A drone's arm folds at a split joint. This part locks the joint by hand, without tools, and makes it stiff in flight.

Positions run along the arm from the split, outward positive.

- Fixed half: a cone, 31.4 mm across at 0, growing 1 mm in 7 inward to -13.5 mm, then a 35 mm neck.
- Moving half: 31.4 mm round from 0 to 9 mm, with an O-ring 29 x 1.5 at 6.5 mm; M30 x 1.5 male thread from 12 to 33 mm; beyond it a 25 mm tube.
- Locked, it must carry 28.8 N m of bending across the split without play.
- Unlocked, it must clear the split completely yet stay on the thread.
- Hand torque about 3 N m, also with gloves.
- Outdoors, grit and rain, -20 to 55 °C.
- 400 a year.

The part is a nut that pulls itself on to a cone. The matching 1:7 cone takes out all play, and the thread holds the other side of the split.

It is 44 mm long, from -11 to 33 mm. Backing off 12.5 mm, just over eight turns, clears the split and leaves about 7 mm of full thread engaged. Between cone and thread a 31.46 mm bore fits closely over the moving half and its O-ring, which drags on the collar and keeps grit out.

Twelve shallow flutes in the 41 mm outside give grip. At their roots, over the split, a ring of 37.8/31.46 mm remains: 28,800/2,760 mm³ = 10 MPa. Aluminium 6061 is ample. Outboard the collar tapers to 35 mm, where less bending remains.

Cone, bore and thread are turned in one chucking, because any error between them would tilt the arm. The flutes are then milled, and the part is anodised.

The model, in build123d:

```python
"""Lock collar."""

from build123d import *

CONE_D, CONE_TAPER = 31.4, 1 / 7  # the socket's nose, on which the collar tightens
THREAD_D = 30
THREAD_X = 12
FLANGE_D = 31.4
SLEEVE_L = 33
COLLAR_MOUTH, COLLAR_D, COLLAR_TIP_D, COLLAR_TAPER = -11, 41, 35, (12, 26)
COLLAR_BORE = FLANGE_D + 0.06
FLUTES, FLUTE_R, FLUTE_AT = 12, 4.5, 23.4


def turned(points, axis=Axis.X):
    """A solid of revolution from (along, diameter) pairs, about X or Z."""
    with BuildPart() as solid:
        with BuildSketch(Plane.XZ):
            Polygon(*((at, d / 2) if axis == Axis.X else (d / 2, at) for at, d in points), align=None)
        revolve(axis=axis)
    return solid.part


COLLAR_OUTSIDE = [(COLLAR_MOUTH, COLLAR_D - 4), (COLLAR_MOUTH + 2, COLLAR_D), (COLLAR_TAPER[0], COLLAR_D), (COLLAR_TAPER[1], COLLAR_TIP_D), (SLEEVE_L - 1.2, COLLAR_TIP_D), (SLEEVE_L, COLLAR_TIP_D - 2.4)]
COLLAR_CONE = [((CONE_D - COLLAR_BORE) / CONE_TAPER, COLLAR_BORE), (COLLAR_MOUTH + 0.5, CONE_D - (COLLAR_MOUTH + 0.5) * CONE_TAPER), (COLLAR_MOUTH, CONE_D - COLLAR_MOUTH * CONE_TAPER + 1)]
COLLAR_INSIDE = [(SLEEVE_L, THREAD_D + 0.6), (SLEEVE_L - 0.3, THREAD_D), (THREAD_X + 0.75, THREAD_D), (THREAD_X, COLLAR_BORE), *COLLAR_CONE]

with BuildPart() as collar:
    add(turned(COLLAR_OUTSIDE + COLLAR_INSIDE))
    with BuildSketch(Plane.YZ.offset(COLLAR_MOUTH)):
        with PolarLocations(FLUTE_AT, FLUTES):
            Circle(FLUTE_R)
    extrude(amount=SLEEVE_L - COLLAR_MOUTH, mode=Mode.SUBTRACT)

result = collar.part
```
